This is the tyre for a builder's mixer that is wheeled, empty, across mud and rubble. It goes onto a plastic hub 150 mm in diameter and 46 mm wide. Round the hub's middle runs a groove 2 mm deep, 5 mm wide at the top and 2.5 mm at the bottom. The tyre must stay on without glue.

The axle's centre is 105 mm above the ground, which fixes the outside. Keep within 30 mm of the hub's middle plane on each side. While the mixer works, each wheel stands under as much as 1,000 N for hours. Sun, frost and wet cement are normal. Output is 8,000 a year, and the tread must come out of a simple two-part mould.

Solid natural rubber cannot puncture on rubble. I make the bore 147 mm, so the tyre is stretched 2% onto its hub and grips it. A rib in the bore drops into the hub's groove and stops the tyre from creeping sideways.

The outside is 210 mm, which leaves about 30 mm of rubber between hub and ground. The tyre is 48 mm wide, with a small bead round each side wall, and the tread is slightly crowned.

The mould parts in the middle of the tread. Each side has 30 cross grooves, 5 mm wide and about 6 mm deep, which open toward the side wall and widen on the way, so each half pulls straight off. The two rows are staggered by half a pitch, and a 4 mm band between them stays whole. Compression moulding suits such a thick section.

CAD program (FreeCAD, mm):

```python
"""Tyre. Stretched over the hub, with a bead round each side wall; the tread grooves of the two sides are staggered."""

import math

import FreeCAD as App
import Part
from FreeCAD import Vector

AXLE_Z = 105
TYRE_W = 48
HUB_D = 150
TREADS = 30
TYRE_RIB, RIB_W = 2, 2.5  # a ring in the tyre sits in a groove of the hub

ORIGIN, X_AXIS, Z_AXIS = Vector(0, 0, 0), Vector(1, 0, 0), Vector(0, 0, 1)


def rounded(corners):
    """A face through corners (x, z) or (x, z, radius); the last corner is sharp."""
    points = [Vector(c[0], 0, c[1]) for c in corners]
    edges = []
    end = points[-1]
    for i, corner in enumerate(corners):
        point = points[i]
        if len(corner) == 3:
            radius = corner[2]
            back = (points[i - 1] - point).normalize()
            ahead = (points[(i + 1) % len(points)] - point).normalize()
            angle = back.getAngle(ahead) / 2
            length = radius / math.tan(angle)
            start, finish = point + back * length, point + ahead * length
            middle = point + (back + ahead).normalize() * (radius / math.sin(angle) - radius)
            edges.append(Part.LineSegment(end, start).toShape())
            edges.append(Part.Arc(start, middle, finish).toShape())
            end = finish
        else:
            edges.append(Part.LineSegment(end, point).toShape())
            end = point
    return Part.Face(Part.Wire(edges))


bore, half = HUB_D / 2 - 1.5, TYRE_W / 2
bead = [(bore + 3, half - 0.5), (bore + 5, half + 1.2, 1.5), (bore + 7, half)]
side_wall = [(bore - TYRE_RIB, RIB_W / 2), (bore, RIB_W), (bore, half - 1), *bead, (AXLE_Z - 1, half, 6)]
section = rounded([*[(r, -z, *radius) for r, z, *radius in side_wall], (AXLE_Z, 0, 80), *side_wall[::-1]])
tyre = section.revolve(ORIGIN, Z_AXIS, 360)

# a groove has a round inner end, runs out through the tread and widens by 1 degree towards the side wall
groove_l, groove_w = 14, 5
inner = AXLE_Z + 1 - (groove_l - groove_w) / 2
low, high = groove_w / 2, groove_w / 2 + half * math.tan(math.radians(1))
profile = Part.makePolygon([
    Vector(inner, -low, 2),
    Vector(inner, low, 2),
    Vector(inner, high, 2 + half),
    Vector(inner, -high, 2 + half),
    Vector(inner, -low, 2),
])
channel = Part.Face(profile).extrude(Vector(groove_l - groove_w, 0, 0))
round_end = Part.makeCone(low, high, half, Vector(inner, 0, 2), Z_AXIS, 180)
round_end = round_end.rotated(Vector(inner, 0, 0), Z_AXIS, 90)
groove = channel.fuse(round_end).removeSplitter()

grooves = [groove.rotated(ORIGIN, Z_AXIS, i * 360 / TREADS) for i in range(TREADS)]
staggered = [g.rotated(ORIGIN, X_AXIS, 180).rotated(ORIGIN, Z_AXIS, 180 / TREADS) for g in grooves]

for g in grooves + staggered:
    tyre = tyre.cut(g)

result = tyre.removeSplitter()
Part.show(result)
```
